- Covers the outer face of the right leg's gusset on a pallet stacker, and the corner where the gusset meets the leg, so that film, straps and shoes don't catch there.
- Datum: x runs forwards from the cross beam's rear edge, y outwards from the gusset's outer face, z up from the floor.
- The gusset runs from x = 10 to 338. Its top is at z = 194 as far as x = 153, then slopes down to z = 130 at x = 338.
- Beam and leg have their top at z = 115 and reach out to y = 34. Nothing may stand out past that. The beam's rear outer corner is rounded by 25 mm in plan.
- Two M6 threads in the gusset: x = 45, z = 168 and x = 175, z = 165.
- It carries only knocks from feet and brooms, indoors and dry. Hands touch its edges.
- 200 a year, right-hand side only.

The piece has to hide a flat face and close one corner, so a single strip of sheet with one bend is enough. I use 2 mm DC01, laser cut, folded and powder coated. It needs no tool of its own, which suits 200 a year.

The upright part lies flat on the gusset and takes both screws in 6.6 mm holes. At z = 134 the sheet turns outwards by 45° and ends 19 mm out, 1 mm above the leg. That closes the corner without rubbing the leg's paint, and stays well inside the leg's outer face. At the rear, though, a square corner on the flange would stand 2 mm out past the beam's rounded one, where film or a shoe can catch. That corner is therefore rounded by 15 mm in the blank, which keeps it inside the beam's.

The top edge stands 8 mm above the gusset, then slopes down with it to z = 141 at the front. The cover is 348 mm long, 10 mm past the gusset's toe, so no gusset edge shows from the side. Its own edges are broken by 0.25 mm before coating, because hands meet them.

CAD program (FreeCAD, mm):

```python
"""Right leg cover. Here the cross beam's rear edge is at x = 362, and outwards is -y."""

import math

import FreeCAD as App
import Part
from FreeCAD import Vector

HAND_BREAK = 0.25
EAST = Vector(1, 0, 0)
NORTH = Vector(0, 1, 0)
CLEAR = {3: 3.4, 4: 4.5, 5: 5.5, 6: 6.6, 8: 9, 10: 11, 12: 13.5, 16: 17.5}
BEAM_X = (362, 510)
GUSSET_X = (BEAM_X[0] + 10, 515, 700)
LEG_COVER_SCREWS = [(407, 168), (537, 165)]
FLANGE_CORNER_R = 15  # keeps the flange's rear corner inside the beam's rounded one


def creases(solid):
    """The sharp edges of a solid, without the closed ones."""
    sharp = []
    for edge in solid.Edges:
        faces = [f for f in solid.Faces if any(e.isSame(edge) for e in f.Edges)]
        if edge.isClosed() or len(faces) != 2:
            continue
        middle = edge.valueAt((edge.FirstParameter + edge.LastParameter) / 2)
        a, b = [f.normalAt(*f.Surface.parameter(middle)) for f in faces]
        if a.cross(b).Length > math.sin(math.radians(10)):
            sharp.append(edge)
    return sharp


def bent(x, t, radius):
    """The section of the folded sheet at x: a web down to z = 134, then a flange at 45 degrees. The radius is the bend's inner one."""
    outer = radius + t
    centre = Vector(x, outer, 134 + outer * math.tan(math.radians(22.5)))

    def on_bend(r, angle):
        a = math.radians(angle)
        return centre + Vector(0, r * math.cos(a), r * math.sin(a))

    s = t * math.sqrt(0.5)
    near = [Vector(x, 0, 202), on_bend(outer, 180), on_bend(outer, 225), Vector(x, 18, 116)]
    far = [Vector(x, t, 202), on_bend(radius, 180), on_bend(radius, 225), Vector(x, 18 + s, 116 + s)]
    return Part.Face(Part.Wire([
        Part.LineSegment(near[0], near[1]).toShape(),
        Part.Arc(near[1], on_bend(outer, 202.5), near[2]).toShape(),
        Part.LineSegment(near[2], near[3]).toShape(),
        Part.LineSegment(near[3], far[3]).toShape(),
        Part.LineSegment(far[3], far[2]).toShape(),
        Part.Arc(far[2], on_bend(radius, 202.5), far[1]).toShape(),
        Part.LineSegment(far[1], far[0]).toShape(),
        Part.LineSegment(far[0], near[0]).toShape(),
    ]))


def dressed(blank):
    """A cut piece that is too large for the tumbler and can't be held flat for a chamfer mill: its edges are broken by hand, with a flap disc, before it is coated."""
    return blank.makeChamfer(HAND_BREAK, creases(blank))


def leg_cover_as_cut():
    knee, toe = GUSSET_X[1] + 2, GUSSET_X[2] + 10
    p = bent(BEAM_X[0], 2, 2).extrude(EAST * (toe - BEAM_X[0]))
    corner = Vector(BEAM_X[0], 18.7, 116.7)
    p = p.makeFillet(FLANGE_CORNER_R, [min(p.Edges, key=lambda e: (e.CenterOfMass - corner).Length)])
    slope = [(knee, 202), (toe, 141), (toe, 203), (knee, 203), (knee, 202)]
    wedge = Part.Face(Part.makePolygon([Vector(x, -5, z) for x, z in slope])).extrude(NORTH * 15)
    holes = [Part.makeCylinder(CLEAR[6] / 2, 15, Vector(x, -5, z), NORTH) for x, z in LEG_COVER_SCREWS]
    return p.cut(wedge).cut(holes[0]).cut(holes[1]).Solids[0]


def make_left_leg_cover():
    return dressed(leg_cover_as_cut())


result = make_left_leg_cover().mirror(Vector(0, 0, 0), NORTH)
Part.show(result)
```
